A plug's cord clamp has two jaws made for thick cords. For thin ones, each jaw needs a removable packing piece. Distances are from the cord's axis with the jaws closed.

- Jaw cradle: cylindrical, radius 16 mm, deepest at 9.4 mm, in a jaw 23.5 mm long along the cord. Only the middle 12.5 mm of that length bears: two ribs across the cradle, each 2.7 mm wide, and between them a land round the screw's hole, 7.1 mm long along the cord and 9 mm wide across it. The rest is cored out or lies 1 mm deeper.
- Fixing: one 2.9 x 13 tapping screw into a hole at the cradle's middle that ends at 22 mm; head 5.5 mm wide, 2.4 high, which must not touch the cord.
- Cords: round, 9.5 to 21 mm. Each jaw can back off by 6.65 mm.
- Pull along the cord: 50 N on each piece.
- Wet, outdoors; 60,000 a year.

Closed, the pair must leave less than 9.5 mm; open, at least 21. Putting the gripping face at 4 mm gives 8 mm closed and 21.3 mm open.

The back follows the cradle's 16 mm radius, so the load spreads over the cradle's two ribs and the land between them. The front is hollowed to radius 13 mm to centre the cord. Grooves 1.5 mm deep leave two ribs, 2.5 mm wide, that bite the jacket.

The screw's head sits in a counterbore at 8 mm. Its top then lies at 5.6 mm, just below the groove's floor at 5.5, and stays clear of the cord until the ribs have bitten 1.6 mm. The screw's end stops at 21 mm, short of the hole's end.

The liner is 16 mm by 17 mm, injection moulded in PBT-GF30 with a straight pull. The mould parts along the groove floor, and a pin forms the counterbore.

CAD program (CadQuery, mm):

```python
"""Jaw liner."""

import cadquery as cq

PLAY = 0.2
RETAINER_SCREW_D = 2.9
JAW_W = 23.5
JAW_WALL = 2.5
CRADLE_X, CRADLE_R, GRIP_Z = 9.4, 16, 4.8  # grips cords of 21 to 31.8
LINER_X, LINER_R, LINER_H, LINER_W, LINER_RIB = 4, 13, 16, 17, 1.5  # grips cords of 9.5 to 21
LINER_SCREW_D = RETAINER_SCREW_D
LINER_SEAT = 8

cradle = cq.Workplane("XY", origin=(CRADLE_X - CRADLE_R, 0, 0)).cylinder(JAW_W, CRADLE_R)
cord = cq.Workplane("XY", origin=(LINER_X - LINER_R, 0, 0)).cylinder(JAW_W, LINER_R)
grooves = (  # grooves leave two grip ribs
    cq.Workplane("XY", origin=(LINER_X - LINER_R, 0, 0))
    .pushPoints([(0, 0, 2 * GRIP_Z * k) for k in (-1, 0, 1)])
    .cylinder(2 * GRIP_Z - JAW_WALL, LINER_R + LINER_RIB)
)

# the screw's head lies below the groove's floor, clear of the cord
screw_plane = cq.Workplane("YZ", origin=(LINER_X, 0, 0))
screw_hole = screw_plane.circle(LINER_SCREW_D / 2 + PLAY).extrude(CRADLE_X)
screw_head = screw_plane.circle(LINER_SCREW_D + PLAY).extrude(LINER_SEAT - LINER_X)

liner = (
    cq.Workplane("YZ")
    .placeSketch(cq.Sketch().rect(LINER_H, LINER_W).vertices().fillet(1))
    .extrude(CRADLE_X + 1, taper=1)
    .intersect(cradle)
    .cut(cord)
    .cut(grooves)
    .cut(screw_hole)
    .cut(screw_head)
)

result = liner
```
